The first gear of a flapping-wing drive sits on the motor's shaft and turns at up to 14,400 rpm, without oil. Heights are from the lower face of the wheel that it drives.

- Wheel: plastic, 48 teeth, module 0.5, 20 degrees, 3 wide. Its tip diameter is 24.6, which means a profile shift of -0.4. The axes are 15 apart.
- Ratio: 4 to 1.
- Motor shaft: 2 mm, pointing down, with its last 4 mm knurled to 2.02. Its end stands at -0.5.
- The motor's front boss ends at height 5.
- The motor lifts out upward with this gear on it, through an 11 mm hole.
- Stall torque is 16 mN m.
- Number a year: 2.

A ratio of 4 to 1 against 48 teeth means 12 teeth. At 20 degrees a plain 12-tooth gear is undercut at its roots; it needs a profile shift of at least (17 - 12) / 17 = 0.29. I use +0.4, which also balances the wheel's -0.4 and keeps the centres at 15 mm. The tip diameter becomes 7.4 mm, well inside the 11 mm hole.

It is 4 mm wide, 0.5 mm beyond the wheel on each side, so small errors in height do not shorten the contact. It also covers the whole knurl and ends flush with the shaft.

Brass runs dry against plastic and grips a press fit. At stall the tooth force is 16 / 3 = 5.3 N, and the root stress about 5.3 / (3 × 0.5 × 0.25) = 14 MPa. The bore is reamed first, and the teeth are hobbed on it so that they run true.

The part in build123d (millimetres):

```python
"""Pinion; its lower face lies on z = 0, which is height -0.5, and the motor is toward +z."""

import math
from build123d import *

LEAD_IN = 0.3  # chamfer on small fits
MODULE = 0.5
BACKLASH = 0.05
PINION_Z = 12
SHIFT = 0.4  # profile shift, plus on the pinion and minus on its wheel
PINION_W = 4
MOTOR_SHAFT = 2


def reamed(d, depth=None):
    """A reamed hole with its lead-in, at the current locations."""
    CounterSinkHole(d / 2, d / 2 + LEAD_IN, depth, 90)


def tip_diameter(teeth, shift=0):
    return MODULE * (teeth + 2 + 2 * shift)


def gear_outline(teeth, shift=0):
    """Involute teeth, 20 degrees, with one tooth on +x."""
    pressure = math.radians(20)
    pitch, tip = MODULE * teeth / 2, tip_diameter(teeth, shift) / 2
    base, root = pitch * math.cos(pressure), tip - 2.25 * MODULE
    half = (MODULE * (math.pi / 2 + 2 * shift * math.tan(pressure)) - BACKLASH) / (2 * pitch) + math.tan(pressure) - pressure

    def flank(r, tooth, way):
        roll = math.acos(min(base / r, 1))
        angle = 2 * math.pi * tooth / teeth + way * (half - math.tan(roll) + roll)
        return r * math.cos(angle), r * math.sin(angle)

    with BuildSketch() as outline:
        with BuildLine():
            for k in range(teeth):
                for way in (-1, 1):
                    ThreePointArc(*[flank(r, k, way) for r in (root, pitch + shift * MODULE, tip)])
                RadiusArc(flank(tip, k, -1), flank(tip, k, 1), -tip)
                RadiusArc(flank(root, k, 1), flank(root, k + 1, -1), -root)
        make_face()
    return outline.sketch


with BuildPart() as pinion:
    extrude(gear_outline(PINION_Z, SHIFT), PINION_W)
    with Locations((0, 0, PINION_W)):
        reamed(MOTOR_SHAFT)

result = pinion.part
```
